Design the ring that closes a slit socket on a drone's arm tube. The socket's neck is 42 mm in diameter and 9 mm long, between its open end and a 44 mm shoulder. It is slit underneath, 1.5 mm wide, and its 40 mm bore sits on a 39.9 mm tube with adhesive.

The arm bends here with 118 N m at its design load. The bond and the socket carry that; your ring only has to take up the 0.1 mm of play and keep the neck shut under vibration.

A nut with a bore of 44.2 mm has to be slid over the neck first, so the ring comes afterwards, from the open end. It must be possible to tighten it from the side with a hexagon key. Expect rain and dust. Quantity: 720 a year.

One screw is enough to close 0.1 mm, so this is a slit ring with a pair of ears underneath, in line with the neck's own slit. The bore is 42.1 mm and slides on by hand. The ring is 46 mm outside, so its wall is just under 2 mm and follows the neck as it closes. It is 9 mm long and fills the neck up to the shoulder.

The ears are 13 mm wide together and reach 30 mm below the axis. An M3 screw crosses them 26.2 mm below the axis, which clears the ring's outside. One ear is tapped and the other drilled 3.4 mm, so no nut has to be held.

The nut could never pass these ears, which is fine for a ring fitted after it. I mill outline and bore from 7075-T6 flat bar, drill the screw hole in a jig and slit the ring last, while it is still stiff for the other cuts. Then it is tumbled and anodised.

The model, in CadQuery:

```python
"""Socket collar. Draws the socket's slit neck down on the arm tube; it goes on after the nut, which could not pass its ears."""

import cadquery as cq

CLEAR = {2.2: 2.4, 2.5: 2.7, 3: 3.4, 4: 4.5, 5: 5.5, 6: 6.4}  # clearance hole by screw
NECK_D = 42
COLLAR_D, COLLAR_FIT, EAR_L, EAR_W, EAR_Z, EAR_SCREW_Z, EAR_R = 46, 0.1, 9, 13, -30, -26.2, 2.5
SLIT_W = 1.5

ears = cq.Workplane("XY", origin=(0, 0, EAR_Z)).box(EAR_L, EAR_W, -EAR_Z, centered=(True, True, False))
bore = cq.Workplane("YZ").circle((NECK_D + COLLAR_FIT) / 2).extrude(EAR_L, both=True)
slit = cq.Workplane("XY", origin=(0, 0, EAR_Z)).box(EAR_L, SLIT_W, -EAR_Z, centered=(True, True, False))

collar = (
    cq.Workplane("YZ")
    .circle(COLLAR_D / 2)
    .extrude(EAR_L / 2, both=True)
    .union(ears)
    .edges("|X")
    .filter(lambda e: e.Center().z < -1)
    .fillet(EAR_R)
    .cut(bore)
    .cut(slit)
)
for s, d in ((1, 3), (-1, CLEAR[3])):
    screw = cq.Workplane("XZ", origin=(0, s * EAR_W / 2, EAR_SCREW_Z)).circle(d / 2).extrude(s * EAR_W / 2)
    collar = collar.cut(screw)

result = collar
```
